- Job: the pivot pin that carries a drive unit and sets its pitch by hand.
- Datum: z = 0 on the face of the drive's hanger, a plate with a 16 mm bore. Four M6 screws come through it on a 32 mm circle and stand out 11.5 mm; a 5 mm dowel sits 17 mm off the axis.
- Clamp: from z = 50 to 98. Its first 40 mm are a 32 mm slit bore. The last 8 mm have 60 internal teeth, module 0.5, with 29 mm across their tips.
- To turn the drive, the user pushes the pin 9 mm deeper, which must free the teeth; the clamp then grips it again in mesh.
- A retaining cap goes on the far end, with an M5 screw and 0.2 mm of end float.
- Loads: 90 Nm about the axis, reversing; 32 Nm of bending at z = 50.
- Yearly need: 200. Indoors, dry.

The pin must slide, lock and carry 90 Nm. From the hanger it steps down through a 60 mm flange to a 38 mm shoulder that ends at z = 41. That leaves exactly the 9 mm of push before it meets the clamp.

The plain journal is 31.88 mm, for a free slide in the 32 mm bore. Behind the 8 mm of teeth lies a 28 mm relief, 9.5 mm long; pushed in, the clamp's teeth stand over it and the pin turns. The relief is the thinnest section: 90 Nm twists it at 21 MPa. About 6.8 mm of tooth length is in mesh, and 6 kN over 60 teeth shears them at some 23 MPa. Thinning them by 0.15 mm helps them find the gaps; the clamp takes up that play.

Such stresses allow 6061. It is turned, tapped and reamed at the flange, hobbed, and hard anodised against wear. A pilot, 4 mm long, centres it in the hanger.

CAD program (CadQuery, mm):

```python
"""Pitch journal."""

import math
import cadquery as cq

PITCH = {2: 0.4, 3: 0.5, 4: 0.7, 5: 0.8, 6: 1.0, 8: 1.25, 12: 1.75}
CORE = {2: 1.6, 3: 2.5, 4: 3.3, 5: 4.2, 6: 5.0, 8: 6.8, 12: 10.2}
lead_in = 0.5
running = 0.05  # comes off every pilot
coated = 0.12  # the play between hard anodised faces that slide; their coats take half of it
tight = 0.02  # the reamer is so much under size for a pressed pin, and over for its mate
shoulder_d = 38
link_depth = 48
journal_d, end_float = 32, 0.2
tooth_module, tooth_count, tooth_angle, tooth_length, tooth_play, tooth_relief, pitch_shift = 0.5, 60, 20, 8, 0.15, 28, 9
drive_plane = 84
hanger_thickness = 20
hanger_circle, hanger_pilot, hanger_dowel = 32, 16, 17


def polar(radius, angle):
    return radius * math.cos(math.radians(angle)), radius * math.sin(math.radians(angle))


def circle_of(diameter, angles):
    return [polar(diameter / 2, a) for a in angles]


def spread(count, first=0):
    return [first + 360 * k / count for k in range(count)]


def chamfered(profile):
    """The corners of a profile; a third number is a chamfer at that corner."""
    points = []
    for k, (r, z, *size) in enumerate(profile):
        if not size:
            points.append((r, z))
            continue
        for other in (profile[k - 1], profile[(k + 1) % len(profile)]):
            share = size[0] / math.dist((r, z), other[:2])
            points.append((r + (other[0] - r) * share, z + (other[1] - z) * share))
    return points


def drill(points, z, diameter, depth):
    """The holes to cut from height z; a negative depth goes down."""
    return cq.Workplane("XY", origin=(0, 0, z)).pushPoints(points).circle(diameter / 2).extrude(depth)


def tap(points, z, size, depth):
    """A blind thread, with the core hole two pitches deeper."""
    core_depth = depth + math.copysign(2 * PITCH[size], depth)
    return drill(points, z, size, depth).union(drill(points, z, CORE[size], core_depth))


def serration(root, tip, play, first=0):
    """The corners of the pitch pivot's teeth, each thicker by play than half the pitch."""
    def half(radius):
        return math.degrees((math.pi * tooth_module / 4 + play / 2 - (radius - tooth_radius) * math.tan(math.radians(tooth_angle))) / tooth_radius)
    return [polar(r, angle + side * half(r)) for angle in spread(tooth_count, first) for r, side in ((root, -1), (tip, -1), (tip, 1), (root, 1))]


tooth_radius = tooth_module * tooth_count / 2
tooth_tip = tooth_radius + tooth_module
tooth_foot = 1.25 * tooth_module
link_face = drive_plane - hanger_thickness / 2 - link_depth / 2
pitch_shoulder, pitch_tip = link_face - pitch_shift, link_face + link_depth + end_float
teeth_from = pitch_tip - tooth_length
relief_from = teeth_from - pitch_shift - 0.5
pitch_journal_profile = [(0, -4), ((hanger_pilot - running) / 2, -4, 0.5), ((hanger_pilot - running) / 2, 0), (30, 0, 0.5), (30, 10, 2), (23, 10), (23, 22, 2), (shoulder_d / 2, 22), (shoulder_d / 2, pitch_shoulder, 0.5),
                         ((journal_d - coated) / 2, pitch_shoulder), ((journal_d - coated) / 2, relief_from, lead_in), (tooth_relief / 2, relief_from), (tooth_relief / 2, teeth_from), (tooth_tip, teeth_from),
                         (tooth_tip, pitch_tip, 1.2), (0, pitch_tip)]
hanger_bolts = circle_of(hanger_circle, spread(4, 45))

tooth_gaps = (
    cq.Workplane("XY", origin=(0, 0, teeth_from))
    .circle(journal_d)
    .polyline(serration(tooth_radius - tooth_foot, tooth_tip + 0.1, -tooth_play))
    .close()
    .extrude(tooth_length)
)

journal = (
    cq.Workplane("XZ")
    .polyline(chamfered(pitch_journal_profile))
    .close()
    .revolve(360, (0, 0, 0), (0, 1, 0))
    .cut(tooth_gaps)
    .cut(tap([(0, 0)], pitch_tip, 5, -12))
    .cut(tap(hanger_bolts, 0, 6, 14))
    .cut(drill([(0, hanger_dowel)], 0, 5 - tight, 9))
    .cut(drill([(0, hanger_dowel)], 0, 4.8, 9.6))
)

result = journal
```
